While nitrogen fills a wafer pod, the displaced air leaves through two filtered openings in the floor. What is wanted is the holder that carries a filter disc in each opening.

- The disc is 47 mm across and 1 mm thick, on a stiff backing. It costs 1 mbar per 5 cm/s. At 12.5 l/min it may cost 3 mbar.
- The socket in the floor opens downward, 7.5 mm above the pod's underside. Its bore is 52.1 mm there and 51.9 mm at its end, 13 mm further up. No air may pass round the disc.
- Below the socket, the base plate has a 57.6 mm hole, from the underside to 5.5 mm above it.
- Discs are renewed yearly from below, without taking the pod apart.
- The holder meets nitrogen, traces of acid and deionised water at up to 70 °C.
- Two per pod make 40,000 a year.

The filter's pressure loss sets the free opening. A shoulder under the disc leaves 44 mm, or 15.2 cm². At 12.5 l/min, or 208 cm³/s, air passes at 208/15.2 = 13.7 cm/s and costs 2.7 mbar, just inside the 3 mbar allowed.

The disc sits in a groove 46.6 mm across, so the rubber grips its edge. A lip above overlaps it by 0.8 mm a side, and slopes on top so that a new disc can be pressed in.

Outside, two ribs are squeezed by about 0.4 mm a side in the socket. They close the way round the filter and hold the part without a screw. A 57 mm collar stops it at the socket's mouth and still passes through the base plate.

The floor is 2 mm thick with a 16 mm hole. Air leaves through it, and a hook in it pulls the holder out from below.

It is compression moulded in fluororubber, which seals, stretches over the disc and withstands acid traces and hot water.

The part in CadQuery (millimetres):

```python
"""Breather grommet."""

import cadquery as cq

COLLAR_TOP = 7.5
BREATHER_D = 57
BREATHER_BORE = 52
DISC_D = 47
DISC_T = 1
DISC_Z = 13
FIELD_TOP = 5.5


def turned(*profile):
    return cq.Workplane("XZ").polyline(profile).close().revolve(360, (0, 0, 0), (0, 1, 0))


def grommet_wall(d, bore, top):
    """The outside of a grommet: a collar that seats on its socket's mouth, and two ribs that seal and hold in the bore."""
    r, rib = bore / 2 - 0.7, bore / 2 + 0.4
    ribs = [p for z in (COLLAR_TOP + 3, top - 2) for p in ((r, z - 1), (rib, z - 0.3), (rib, z + 0.3), (r, z + 1))]
    return [(d / 2, FIELD_TOP), (d / 2, COLLAR_TOP), (r, COLLAR_TOP), *ribs, (r, top)]


def make_breather():
    # Holds a filter disc in a groove; it is pulled out from below by the hole in its floor
    top, grip, lip = DISC_Z + 4, DISC_D / 2 - 0.2, DISC_D / 2 - 0.8
    return turned(
        (8, FIELD_TOP),
        *grommet_wall(BREATHER_D, BREATHER_BORE, top),
        (grip + 0.2, top),
        (lip, DISC_Z + DISC_T + 0.5),
        (lip, DISC_Z + DISC_T),
        (grip, DISC_Z + DISC_T),
        (grip, DISC_Z),
        (grip - 1.3, DISC_Z),
        (grip - 1.3, COLLAR_TOP),
        (8, COLLAR_TOP),
    )


result = make_breather()
```
